Design the trimming worm, with its knob, for a dividing head. One turn of it moves a 50-tooth wheel by one tooth. Places are measured along the worm from the wheel's axis, positive towards the knob.
- Wheel: module 1, 52 mm across the tips, 33 mm from the worm's axis.
- Block: an 18 mm bore right through, from -34 mm to +34 mm. At the knob's end a recess 24 mm wide goes in to +31 mm.
- The worm is fitted from the knob's end and must stay put endwise both ways.
- Wheel torque: 0.7 N m at most, where its clutch slips.
- The user sets 7° at a time with oily fingers. Drops of oil reach the bore.
- Quantity: 200 a year.

The centre distance leaves a pitch diameter of 2 × 33 - 50 = 16 mm, so the thread is nominally 18 mm over its crests. That is also the bore's size. Crests and journals are therefore 17.96 mm, and the whole worm slides in from one end.

Worm and knob are turned from one C45 bar, so no joint can add lost motion. The full thread is 24 mm long, and the wheel reaches into it over 2 × √(26² - 24²) = 20 mm. At each end the thread runs into a 13 mm neck with 45° flanks, so it ends blunt instead of in a thin edge.

A 21 mm collar bears on the recess's floor. An M6 thread in the far end takes a washer and screw. The thread advances 3.14 mm a turn, so at each reversal any end play turns the knob while the worm only shifts endwise: 0.2 mm would cost 0.2/3.14 × 360 = 23°, over three settings of 7°. The far end is therefore faced last, until the length from collar to far end is 0.02 to 0.04 mm more than the worm's own block measures there. This leaves 5° at most. The model has 65.03 mm, for a block of 65 mm. Paint under the washer would wear and let the play grow, so I ask the block's designer for a bare machined face there, 23 mm across. Worm and wheel teeth are also each cut 0.08 mm thin, and this backlash costs a further 0.16/3.14 × 360 = 18°, so each setting must be approached from the same side.

The knob is 24 mm across and 17 mm long. The tooth load is only 0.7/0.025 = 28 N, and 7° is 12 × 0.122 = 1.5 mm at the knob's rim.

CAD program (FreeCAD, mm):

```python
"""Fine worm."""

from math import pi, radians, tan

import FreeCAD as App
import Part
from FreeCAD import Vector

PITCH = {3: 0.5, 4: 0.7, 5: 0.8, 6: 1, 8: 1.25, 10: 1.5, 12: 1.75, 16: 2}
RUN = 0.04
FINE = (1, 50, 16)
BACKLASH = 0.08
BLOCK_R = 34
FINE_BORE = 18
KNOB_D, KNOB_L, KNOB_RECESS, FINE_HALF = 24, 17, (24, 3), 12


def half_section(*corners):
    """The half section of a turned piece: (diameter, z) or (diameter, z, chamfer) at each corner."""
    at = [Vector(c[0] / 2, 0, c[1]) for c in corners]
    points = []
    for k, c in enumerate(corners):
        sides = (at[k - 1], at[(k + 1) % len(at)])
        points += [at[k] + (s - at[k]).normalize() * c[2] for s in sides] if len(c) > 2 else [at[k]]
    return Part.Face(Part.makePolygon(points + points[:1]))


def turned(*corners):
    """A half section revolved about z."""
    return half_section(*corners).revolve(Vector(0, 0, 0), Vector(0, 0, 1), 360)


def tapped(d, z, depth):
    """A blind thread going up from z, with its core hole two and a half pitches deeper."""
    pitch = PITCH[d]
    core, end, floor = d - pitch, z + depth, z + depth + 2.5 * pitch
    return turned((0, z), (d, z), (d, end), (core, end), (core, floor), (0, floor))


def vee(d, z, flat, outside):
    """A 90 degree groove about z, turned down to a flat root of diameter d."""
    mouth = (flat + outside - d) / 2
    return turned((d, z - flat / 2), (outside, z - mouth), (outside, z + mouth), (d, z + flat / 2))


def worm_grooves(gear, backlash, middle, half, angle):
    """The turns of a right-hand worm's groove; at z = middle its ridge points to that angle."""
    module, _, d = gear
    lead, root, tip = pi * module, d / 2 - 1.25 * module, d / 2 + module + 0.2
    flank = [(r, lead / 4 + backlash / 2 + (r - d / 2) * tan(radians(20))) for r in (root, tip)]
    points = [Vector(r, 0, w) for r, w in flank] + [Vector(r, 0, -w) for r, w in flank[::-1]]
    section = Part.makePolygon(points + points[:1])
    turn = Part.Wire(Part.makeHelix(lead, lead, d / 2).Edges).makePipeShell([section], True, True)
    count = int(half / lead) + 2
    return [turn.translated(Vector(0, 0, middle + lead * (k + 0.5 - angle / 360))) for k in range(-count, count)]


FINE_END, KNOB_AT = -BLOCK_R - 0.03, BLOCK_R + 2  # the far end is faced to stand 0.02 to 0.04 beyond its own block
FINE_NECK_D, FINE_NECK_FLAT = FINE[2] - 3 * FINE[0], 2
FINE_NECK_AT = FINE_HALF + (FINE_BORE - FINE_NECK_D + FINE_NECK_FLAT) / 2
FINE_NECKS = [(FINE_NECK_D, z, FINE_NECK_FLAT, FINE_BORE) for z in (-FINE_NECK_AT, FINE_NECK_AT)]


def fine_worm_blank():
    d, collar = FINE_BORE - RUN, BLOCK_R - KNOB_RECESS[1]
    blank = turned((0, FINE_END), (d, FINE_END, 0.5), (d, collar), (21, collar), (21, KNOB_AT), (KNOB_D, KNOB_AT, 0.8),
                   (KNOB_D, KNOB_AT + KNOB_L, 0.8), (0, KNOB_AT + KNOB_L))  # the knob is knurled
    for neck in FINE_NECKS:
        blank = blank.cut(vee(*neck))
    return blank


p = fine_worm_blank()
between_necks = Part.makeCylinder(KNOB_D, 2 * FINE_NECK_AT, Vector(0, 0, -FINE_NECK_AT))
for groove in worm_grooves(FINE, BACKLASH, 0, FINE_NECK_AT, 270):
    p = p.cut(groove.common(between_necks))
p = p.cut(tapped(6, FINE_END, 10))

result = p
Part.show(result)
```
